Inside the elbow of a robot arm, two plug pairs and a wire harness need a support. Take the forearm's roll axis and the plane of two rear-facing seats as datum.

- Seats: M4 threads 58 mm apart, 15.75 mm below the axis, one on each side of it.
- Harness: 7.5 mm thick, to be tied exactly on the axis 7 mm ahead of the seat plane, on a 1 mm rubber pad.
- Plug leads: bundles of 5 and 6 mm, tied 21 mm to either side, 33 mm ahead of the seats.
- Room: from 8 mm ahead of the seats, a boss stands 30 mm from the axis on one side. Motor wires pass rearward between the seats and need a way 40 mm wide.

Fitters part the plugs by hand; allow 30 N in any direction at a tie. The space is closed and dry. 400 a year.

The support has to reach forward from two rear seats and lie flat under the wires, which makes it an angle. It is laser cut from 2 mm DC01, bent once, tumbled so that no edge cuts a wire, and zinc plated.

The long leg's upper face lies 4.75 below the axis: half the 7.5 harness plus its 1 mm pad. It is 40 long, enough for the forward ties. It starts 68 wide to take in both screws and narrows to 54, so its edge at 27 clears the boss at 30.

A gap of 44 splits the foot in two and lets the motor wires through. That leaves 12 of metal at each end of the bend, but only 7.1 on the slant between the gap's corner and the step to 54. A load of 30 N on a side tie goes mostly to the nearer end. If all of it did, it would act 22.6 from that slant: 30 × 22.6/(7.1 × 2²/6) = 143 MPa in bending, and about 185 with the twist. DC01 can yield at its surface from 140, but a flat section gives way only at 1.5 times that, 210. So the shelf may take a slight set, and holds.

Each cable tie goes round a bar between two slots 12 apart. The outermost slots run out at the edge as notches.

CAD program (FreeCAD, mm):

```python
"""Plug shelf. x points down from the leg's upper face, which lies 4.75 below the roll axis; z points forward from the foot's rear face, 2 behind the seat plane."""

import math

import FreeCAD as App
import Part
from FreeCAD import Vector

CLEAR = {3: 3.4, 4: 4.5, 5: 5.5, 8: 9, 10: 11}
SHEET = 2
BEND_R = 2
BRACKET_TONGUE = 12
SHELF = dict(foot=16, leg=40, wide=68, holes=[(11, -29), (11, 29)])  # carries the elbow's plug pairs, and holds the harness on the forearm's roll axis
SHELF_GAP, SHELF_SLOT = 44, (5, 3)  # between its two feet; for the cable ties
SHELF_TONGUE = (54, 31)  # width and length of the part that passes the boss
SHELF_TIES = {"elbow": (9, 0), "power": (35, -21), "signal": (35, 21)}  # along the leg and across


def angle_part(foot, leg, wide, holes):
    """A bent angle: the foot lies on z = 0 along +x, the leg's back on x = 0."""
    y = -wide / 2
    bend = BEND_R + SHEET  # the bend's centre lies this far from both outer faces
    inner = bend - BEND_R * math.sqrt(0.5)
    outer = bend - bend * math.sqrt(0.5)
    section = Part.Wire([
        Part.makeLine(Vector(bend, y, 0), Vector(foot, y, 0)),
        Part.makeLine(Vector(foot, y, 0), Vector(foot, y, SHEET)),
        Part.makeLine(Vector(foot, y, SHEET), Vector(bend, y, SHEET)),
        Part.Arc(Vector(bend, y, SHEET), Vector(inner, y, inner), Vector(SHEET, y, bend)).toShape(),
        Part.makeLine(Vector(SHEET, y, bend), Vector(SHEET, y, leg)),
        Part.makeLine(Vector(SHEET, y, leg), Vector(0, y, leg)),
        Part.makeLine(Vector(0, y, leg), Vector(0, y, bend)),
        Part.Arc(Vector(0, y, bend), Vector(outer, y, outer), Vector(bend, y, 0)).toShape(),
    ])
    return Part.Face(section).extrude(Vector(0, wide, 0))


def shelf_slots():
    """Each cable tie goes round the bar between two slots."""
    return [(y + way * BRACKET_TONGUE / 2, z) for z, y in SHELF_TIES.values() for way in (-1, 1)]


def slot(y, z):
    """A slot through the leg, long along z."""
    length, width = SHELF_SLOT
    r = width / 2
    h = length / 2 - r
    outline = Part.Wire([
        Part.makeLine(Vector(0, y + r, z - h), Vector(0, y + r, z + h)),
        Part.Arc(Vector(0, y + r, z + h), Vector(0, y, z + h + r), Vector(0, y - r, z + h)).toShape(),
        Part.makeLine(Vector(0, y - r, z + h), Vector(0, y - r, z - h)),
        Part.Arc(Vector(0, y - r, z - h), Vector(0, y, z - h - r), Vector(0, y + r, z - h)).toShape(),
    ])
    return Part.Face(outline).extrude(Vector(SHELF["foot"], 0, 0))


shelf = angle_part(**SHELF)
for x, y in SHELF["holes"]:
    shelf = shelf.cut(Part.makeCylinder(CLEAR[4] / 2, 3 * SHEET, Vector(x, y, -SHEET)))

# beside the tongue
side = (SHELF["wide"] - SHELF_TONGUE[0]) / 2
for y in (-SHELF["wide"] / 2, SHELF_TONGUE[0] / 2):
    shelf = shelf.cut(Part.makeBox(SHELF["foot"], side, 2 * SHELF_TONGUE[1],
                                   Vector(0, y, SHELF["leg"] - SHELF_TONGUE[1])))

# between the feet
shelf = shelf.cut(Part.makeBox(SHELF["foot"], SHELF_GAP, 2 * (BEND_R + SHEET),
                               Vector(0, -SHELF_GAP / 2, -(BEND_R + SHEET))))

for y, z in shelf_slots():
    shelf = shelf.cut(slot(y, z))

result = shelf.removeSplitter()
Part.show(result)
```
